- One of the two side members of a fixed ladder that leans against a machine column.
- The ladder leans 12.5 degrees from the vertical and stands on a flat concrete floor.
- At the top the member rests against, and is joined to, a horizontal steel bar on the column. The bar is 60 mm high, with its middle 2089 mm above the floor.
- Seven round rungs, 25 mm thick, join its inner face every 280 mm, the first 280 mm up along the slope.
- The centres of the two members are 460 mm apart.
- Load: one person with tools, 1500 N, on any rung.
- Six a year.

The load is small, so the stile is a standard rectangular hollow section in S235, 50 x 25 x 3 mm, with the 50 mm side in the direction of bending.

Leaning at 12.5 degrees, 1500 N has a part of 325 N across the stile. At mid-length that gives 325 x 2.14 / 4 = 174 N m. Even if one stile took it all, a section modulus of 4.5 cm³ keeps the stress at 39 MPa.

The upper end is sawn square, with its back edge against the bar at 2140 mm along the slope: 2140 x cos 12.5° = 2089 mm, the middle of the bar. The foot is mitred at 12.5 degrees so that it stands flat on the floor, which makes the front edge 11 mm longer.

There are no holes. The rungs are welded against the flat inner face, so both stiles are cut to one drawing.

The model, in build123d:

```python
"""Ladder stile, drawn upright: z runs up the slope from the back edge of the foot, and +x points away from the bar."""

from build123d import *

Z = Vector(0, 0, 1)
CUT = Mode.SUBTRACT
STILE = (50, 25, 3)
STILE_L = 2140
LADDER_LEAN = 12.5


def box_section(plane, w, h, wall):
    with BuildSketch(plane) as section:
        RectangleRounded(w, h, 2 * wall)
        RectangleRounded(w - 2 * wall, h - 2 * wall, wall, mode=CUT)
    return section.sketch


def tube_along(way, start, length, size):
    """A hollow section from a point along an axis; size is its width on the next axis, on the one after, and its wall."""
    extrude(box_section(Plane(start, x_dir=Vector(way.Z, way.X, way.Y), z_dir=way), *size), amount=length)


with BuildPart() as stile:
    tube_along(Z, (STILE[0] / 2, 0, -STILE[0]), STILE_L + STILE[0], STILE)
    split(bisect_by=Plane.XY.rotated((0, LADDER_LEAN, 0)))

result = stile.part
```
